This panel closes a drawer and takes its handle, with 200 N of pull and a child's 267 N pressing down. Heights count from the base rail's top and widths from the drawer's middle: a stile stands at 376 mm, the next column's front at 377 mm on the other side, and the front above at 231 mm, with gaps of 2 to 5 mm wanted. Behind it come plywood sides 12 mm thick, centred at ±350 mm and from 5 to 152 mm high, and a 3 mm bottom whose underside is at 26 mm. The handle's flange, 310 x 27 x 2.5 mm, hangs from the top edge and must lie flush in the back, with 3 x 12 mm screws at 0 and ±120 mm, 12 mm down; the face lies 15 mm ahead of the frame it shuts against, and 6,000 are made a year.

A 15 mm MDF panel shuts against the frame and brings its face flush. At 746 x 223 mm it leaves 3 or 4 mm at the sides and 4 mm above and below.

The sides are held by sliding dovetails, because screws would show or pull out of the board. The slots are 8 mm deep, 12 mm wide inside and 8 mm at the mouth, so a pull on the handle can't draw them apart. They open at the lower edge, where the cutter enters, and end at the sides' upper corners. A child's weight then presses the front down onto its seat.

A groove 6 mm deep and 3.2 mm high takes the bottom. The flange's seat is 2.5 mm deep and runs 5 mm below it, so the cutter's round corners stay clear. The screw pilots stop 2.5 mm short of the painted face, whose edges are rounded by 1 mm.

The part in CadQuery (millimetres):

```python
"""Bottom front. Z = 0 is its lower edge, 4 mm above the base rail's top."""

import cadquery as cq

HEIGHT = 991
BOARD = 15
TOP_T = 30
BASE_Z, BASE_H = 65, 52
TOP_Z = HEIGHT - TOP_T
FRONT_W, DEEP_H, GAP, EDGE_R = 746, 223, 4, 1
FRONT_Z = [BASE_Z + BASE_H + GAP + row * (DEEP_H + GAP) for row in range(4)]
FRONT_H = [DEEP_H] * 3 + [TOP_Z - GAP - FRONT_Z[3]]
RAIL_H = 30
FIT = 0.2
RAIL_Z = [FRONT_Z[0] - 1 - RAIL_H] + [z - (GAP + RAIL_H) / 2 for z in FRONT_Z[1:]] + [TOP_Z - RAIL_H]  # undersides
PULL_SCREW = 12, 2  # length, pilot
GUIDE_H = 18
PLAY = 0.5
WEB_T, CLEAR = 4, 1  # web of the channel under the drawer's bottom, and its clearance above the guide that it runs along
PAD_T = 2
BOX_W = 712
WALL = 12
DEEP_BOX = 147
LOW_BOX = 85
BOX_H = [DEEP_BOX] * 3 + [LOW_BOX]
BOX_Z = [z + RAIL_H + PAD_T for z in RAIL_Z[:4]]
BOTTOM_T = 3
GROOVE = 6
RIDE_Z = GUIDE_H - PAD_T
BOTTOM_Z = RIDE_Z + CLEAR + WEB_T
DOVE_W = 12
DOVE_L = 8
DOVE_ANGLE = 14
DOVE_SEAT = 0.8  # the slots end so far short, so that their round ends seat on the dovetails' corners
PULL_L = 310
TAB_T, TAB_H, TAB_SCREW_X, TAB_SCREW_Z = 2.5, 27, (-120, 0, 120), 12  # rear flange
SEAT_R = 5


def pilots(points, screw, passed):
    """For screws that have already passed through so much."""
    length, pilot = screw
    return (
        cq.Workplane("XZ", origin=(0, BOARD / 2 - passed, 0))
        .pushPoints(points)
        .circle(pilot / 2)
        .extrude(length - passed + 0.5)
    )


def front_size(row):
    return FRONT_W, BOARD, FRONT_H[row]


def front_holes(row):
    return pilots([(x, FRONT_H[row] - TAB_SCREW_Z) for x in TAB_SCREW_X], PULL_SCREW, TAB_T)


row = 0

height, box_z = FRONT_H[row], BOX_Z[row] - FRONT_Z[row]
back = BOARD / 2

# sliding dovetails, open below
dovetails = (
    cq.Workplane("ZX", origin=(0, back - DOVE_L, 0))
    .pushPoints([(0, -(BOX_W - WALL) / 2), (0, (BOX_W - WALL) / 2)])
    .slot2D(2 * (box_z + BOX_H[row] - DOVE_SEAT) + DOVE_W, DOVE_W)
    .extrude(DOVE_L, taper=DOVE_ANGLE)
)

# groove for the bottom
groove = (
    cq.Workplane("XZ", origin=(0, back, box_z + BOTTOM_Z + (BOTTOM_T + FIT) / 2))
    .rect(BOX_W - WALL, BOTTOM_T + FIT)
    .extrude(GROOVE)
)

# seat for the pull's rear flange
seat = (
    cq.Workplane("XZ", origin=(0, back, height))
    .rect(PULL_L + 2 * PLAY, 2 * (TAB_H + SEAT_R))
    .extrude(TAB_T)
    .edges("|Y")
    .fillet(SEAT_R)
)

result = (
    cq.Workplane("XY")
    .box(*front_size(row), centered=(True, True, False))
    .faces("<Y")
    .edges()
    .fillet(EDGE_R)
    .cut(dovetails)
    .cut(groove)
    .cut(seat)
    .cut(front_holes(row))
)
```
